- Closes either end of an air cylinder. The two ends are mirror images, top to bottom, and one part should serve both.
- Datum: cylinder axis on the flat end face; y to the rear, z up (down at the mirrored end, where the cap is turned over).
- Cylinder bore 83, with a 0.7 chamfer.
- An air channel, 4.5 across, opens in the face at y −44, z −14 (z +14 at the mirrored end). A notch joins it to the bore, and both must lie inside the seal.
- Four M6 threads at y ±41, z ±38.
- The housing's face reaches y 50 at the rear. In front it reaches −50, and −64 between z −30 and 12 (−12 and 30 at the mirrored end). Its top and bottom lie at z ±54 across y ±33, with shoulders down to z ±40 at y ±50.
- The piston's tail, 56 across, comes 5.2 past the face.
- Air to 8 bar, on and off at each stroke; hosed down outside.
- Quantity: 6,000 a year.

One shape for both ends means symmetry about the horizontal plane, so the outline and the seal groove are the same above and below. The cap is then simply turned over. In front it covers the housing's pad only where both ends have it, to z ±12; the rest of the pad's end stays bare, and nothing opens there. At 6,000 a year it is die-cast in A380, with draft on its sides, and painted.

The seal must enclose bore and channel but miss the screws. A 92 × 2 O-ring does so only if its centre moves 3.3 mm towards the channel. Its groove then starts 0.5 mm outside the channel.

Air at 8 bar on the 94 mm seal pushes 5.6 kN, or 1.4 kN for each M6 screw, through an 8 mm flange. The domed part rises to 33 mm above the end face, with 4 mm walls. Its end wall, taken as a clamped plate, sees 0.75 × 0.8 × 39² / 4² = 57 MPa, well below the alloy's yield of about 160. As the load comes and goes with each stroke, that is ±29 about a mean of 29, also well below the fatigue strength of about 140.

The model, in build123d:

```python
"""End cap. The program's x is the brief's y, its y is the brief's z, and its z points out of the cylinder from the flat end face."""

from typing import NamedTuple
from build123d import *

UP = (0, 0, 1)
DOWN = (0, 0, -1)
ON_BASE = (Align.CENTER, Align.CENTER, Align.MIN)


class Holes(NamedTuple):
    """Like holes: their mouths, the way in, their size, and any thread or countersink."""
    at: list
    along: tuple
    d: float
    depth: float
    thread: tuple = ()
    thread_depth: float = 0
    sink: float = 0


def corners(x, y):
    return [(x, y), (-x, y), (-x, -y), (x, -y)]


def level(points, z):
    return [(x, y, z) for x, y in points]


ACTUATOR_H = 108
ACTUATOR_W = 100
DECK_W = 66
DECK_Z = ACTUATOR_H / 2
REAR_Y = ACTUATOR_W / 2
NAMUR_Y = -64
NAMUR_Z = -9
NAMUR_HALF = 21
SHOULDER = [(DECK_W / 2, DECK_Z, 2), (DECK_W / 2, 48, 2), (39, 48, 3), (REAR_Y, 40, 3)]  # y, z, corner radius
UPPER_HALF = [*SHOULDER[::-1], *[(-y, z, r) for y, z, r in SHOULDER], (-REAR_Y, NAMUR_Z + NAMUR_HALF + 7, 2), (NAMUR_Y, NAMUR_Z + NAMUR_HALF, 1)]
CAP_SCREWS = corners(41, 38)
CAP_FLANGE, CAP_H, CAP_R, CAP_END_R, CAP_WALL = 8, 33, 45, 43, 4
CAP_SEAL, CAP_SEAL_AT, CAP_GROOVE = (92, 2), (-3.3, 0), (2.5, 1.6)  # O-rings: bore, cord
CAP_HOLES = Holes(level(CAP_SCREWS, 0), UP, 6.6, CAP_FLANGE)


def outline(points):
    """A face through the points (u, v) or (u, v, corner radius)."""
    clockwise = sum(a[0] * b[1] - b[0] * a[1] for a, b in zip(points, points[1:] + points[:1])) < 0
    with BuildSketch() as sketch:
        with BuildLine():
            Polyline(*[p[:2] for p in (points[::-1] if clockwise else points)], close=True)
        make_face()
        for u, v, radius in (p for p in points if len(p) == 3):
            fillet(sketch.vertices().sort_by_distance((u, v, 0))[0], radius)
    return sketch.face()


def spun(profile, plane=Plane.XZ):
    """A profile (radius, height) revolved about the plane's second axis."""
    return Solid.revolve(plane * outline(profile), 360, Axis(plane.origin, plane.y_dir))


def ring(bore, outside, length, z=0):
    return spun([(bore / 2, z), (outside / 2, z), (outside / 2, z + length), (bore / 2, z + length)])


def facing(at, way):
    return Plane(at, z_dir=way).location


def drill(*groups):
    for holes in groups:
        with Locations(*[facing(at, holes.along) for at in holes.at]):
            Cylinder(holes.d / 2, holes.depth, align=ON_BASE, mode=Mode.SUBTRACT)
            if holes.thread:
                Cylinder(holes.thread[0] / 2, holes.thread_depth, align=ON_BASE, mode=Mode.SUBTRACT)
            if holes.sink:
                Cone(holes.sink / 2, 0, holes.sink / 2, align=ON_BASE, mode=Mode.SUBTRACT)


def both_ways(half):
    return [*half, *[(p[0], -p[1], *p[2:]) for p in half[::-1]]]


def cap_casting(stock=0):
    with BuildPart() as casting:
        extrude(outline(both_ways(UPPER_HALF)), CAP_FLANGE, dir=UP)  # symmetric: turned over, it fits the other end
        draft(casting.faces().filter_by(Plane.XY, reverse=True), Plane.XY, 1.7)
        if stock:
            extrude(outline(both_ways(UPPER_HALF)), stock, dir=DOWN)
        add(spun([(0, CAP_FLANGE - 1), (CAP_R + 2, CAP_FLANGE - 1), (CAP_R + 2, CAP_FLANGE), (CAP_R, CAP_FLANGE, 1), (CAP_END_R, CAP_H, 6), (0, CAP_H)]))
        add(spun([(0, -1), (CAP_R - CAP_WALL, -1), (CAP_END_R - CAP_WALL, CAP_H - CAP_WALL, 3), (0, CAP_H - CAP_WALL)]), mode=Mode.SUBTRACT)
    return casting.part


with BuildPart() as cap:
    add(cap_casting())
    with Locations(CAP_SEAL_AT):
        add(ring(sum(CAP_SEAL) - CAP_GROOVE[0], sum(CAP_SEAL) + CAP_GROOVE[0], CAP_GROOVE[1]), mode=Mode.SUBTRACT)
    drill(CAP_HOLES)

result = cap.part
```
